Stacked 16.5 mm high, these sheets form the stator of a two-phase stepper motor with 1.8° steps, and 6.4 million are used a year. Inside them turns a rotor 25.84 mm across with 50 teeth, which may run 0.05 mm off centre; round them go eight coils, each 2.8 mm deep along the radius and 2 mm thick, on 0.8 mm of insulation, wound by a needle that works from the bore. Four M3 screws on a 31 mm square clamp the stack with 1,000 N each, a cap grips its corners on a 50 mm circle, the motor's pocket is 43 mm square, and the flux, partly from the rotor's magnet, alternates at up to 250 Hz.

Flux that alternates at 250 Hz calls for thin sheet, and millions of pieces call for a progressive die: 0.5 mm M400-50A, 33 sheets to a stack, counting the end sheet.

Eight poles at 45° lie 6.25 rotor pitches apart, so each is a quarter pitch, one step, out from the next. Each has six teeth at 7.1°. The bore is 26 mm, which leaves a gap of 0.08 mm, more than the 0.05 mm of runout.

Stems 4.4 mm wide carry the magnet's flux as well as the coils'. Behind the pole shoes, whose backs slope away, the slots are 4.2 mm deep at the stem and 4.6 mm where the coil starts, 0.8 mm off it; the 2.8 mm coil with insulation on both sides takes 4.5 mm there. They open 1.6 mm wide for the needle. That leaves a yoke of 2.2 mm at the thinnest place in a 42 mm square.

Eight half-sheared pegs of 1.6 mm, 0.02 mm larger than their pits, lock each sheet to the next.

The part in build123d (millimetres):

```python
"""Stator lamination."""

from math import cos, radians, sin
from build123d import *

HOLE_SQUARE = 31
CLEARANCE_D = 3.4  # for M3
SHEET = 0.5
CORE_W, CORE_D, CORE_BLEND = 42, 50, 2
BORE_D = 26
POLES, POLE_TEETH, POLE_TOOTH_PITCH = 8, 6, 7.1  # pitch in degrees
POLE_GAP_W, TOOTH_DEPTH = 0.9, 0.7
STEM_W, SHOE_BACK, YOKE_AF = 4.4, 14.3, 37.6  # the stems carry the magnet's flux to the yoke as well as the coils'
SLOT_OPENING, SLOT_R = 1.6, 0.4
STATOR_LOCK_D, STATOR_LOCK_AT = 1.6, (19, 11.3)  # half-sheared interlocks
LOCK_H, LOCK_GRIP = 0.25, 0.02  # the pegs are that much larger than their pits
POLE_PITCH = 360 / POLES
HALF_POLE = POLE_PITCH / 2
SCREW_XY = [(x * HOLE_SQUARE / 2, y * HOLE_SQUARE / 2) for x, y in ((1, 1), (-1, 1), (-1, -1), (1, -1))]
STATOR_LOCK_XY = [(a * x, b * y) for x, y in (STATOR_LOCK_AT, STATOR_LOCK_AT[::-1]) for a in (1, -1) for b in (1, -1)]
POLE_GAP_ANGLES = [p * POLE_PITCH + (k + 1 - POLE_TEETH / 2) * POLE_TOOTH_PITCH for p in range(POLES) for k in range(POLE_TEETH - 1)]
SLOT_ANGLES = [HALF_POLE + p * POLE_PITCH for p in range(POLES)]


def turned(angles):
    return [Rot(0, 0, angle) for angle in angles]


def level(z):
    return Plane.XY.offset(z)


def core_outline(diameter=CORE_D):
    with BuildSketch() as outline:
        Rectangle(CORE_W, CORE_W)
        Circle(diameter / 2, mode=Mode.INTERSECT)
        fillet(outline.vertices(), CORE_BLEND)
    return outline.sketch


def slot(inset=0.0):
    """The winding slot between two poles, about +x, or an outline that far inside it."""
    side, yoke, half = STEM_W / 2 + inset, YOKE_AF / 2 - inset, radians(HALF_POLE)
    at_shoe = Vector((SHOE_BACK + inset - side * sin(half)) / cos(half), side).rotate(Axis.Z, -HALF_POLE)
    at_yoke = Vector(yoke, side).rotate(Axis.Z, -HALF_POLE)
    with BuildSketch() as shape:
        Polygon(at_shoe, at_yoke, (yoke / cos(half), 0), (at_yoke.X, -at_yoke.Y), (at_shoe.X, -at_shoe.Y), align=None)
        if inset < SLOT_R:
            fillet(shape.vertices(), SLOT_R)
    return shape.sketch


def open_slot():
    with BuildSketch() as shape:
        add(slot())
        with Locations((SHOE_BACK, 0)):
            Rectangle(2 * (SHOE_BACK - BORE_D / 2 + TOOTH_DEPTH), SLOT_OPENING)
    return shape.sketch


def tooth_gap(radius, width):
    """A round-bottomed gap on +x that reaches one tooth depth to either side of that radius."""
    with BuildSketch() as gap:
        with Locations((radius, 0)):
            SlotOverall(2 * TOOTH_DEPTH, width)
    return gap.sketch


def stator_sheet():
    with BuildSketch() as sheet:
        add(core_outline())
        Circle(BORE_D / 2, mode=Mode.SUBTRACT)
        with Locations(*turned(SLOT_ANGLES)):
            add(open_slot(), mode=Mode.SUBTRACT)
        with Locations(*turned(POLE_GAP_ANGLES)):
            add(tooth_gap(BORE_D / 2, POLE_GAP_W), mode=Mode.SUBTRACT)
        with Locations(*SCREW_XY):
            Circle(CLEARANCE_D / 2, mode=Mode.SUBTRACT)
    return sheet.sketch


sheet = stator_sheet()
lock_d = STATOR_LOCK_D
locks = STATOR_LOCK_XY
last = False

with BuildPart() as part:
    extrude(sheet, SHEET)
    with BuildSketch(), Locations(*locks):
        Circle((lock_d - LOCK_GRIP) / 2)
    extrude(amount=SHEET if last else LOCK_H, mode=Mode.SUBTRACT)
    if not last:
        with BuildSketch(level(SHEET)), Locations(*locks):
            Circle(lock_d / 2)
        extrude(amount=LOCK_H)

result = part.part
```
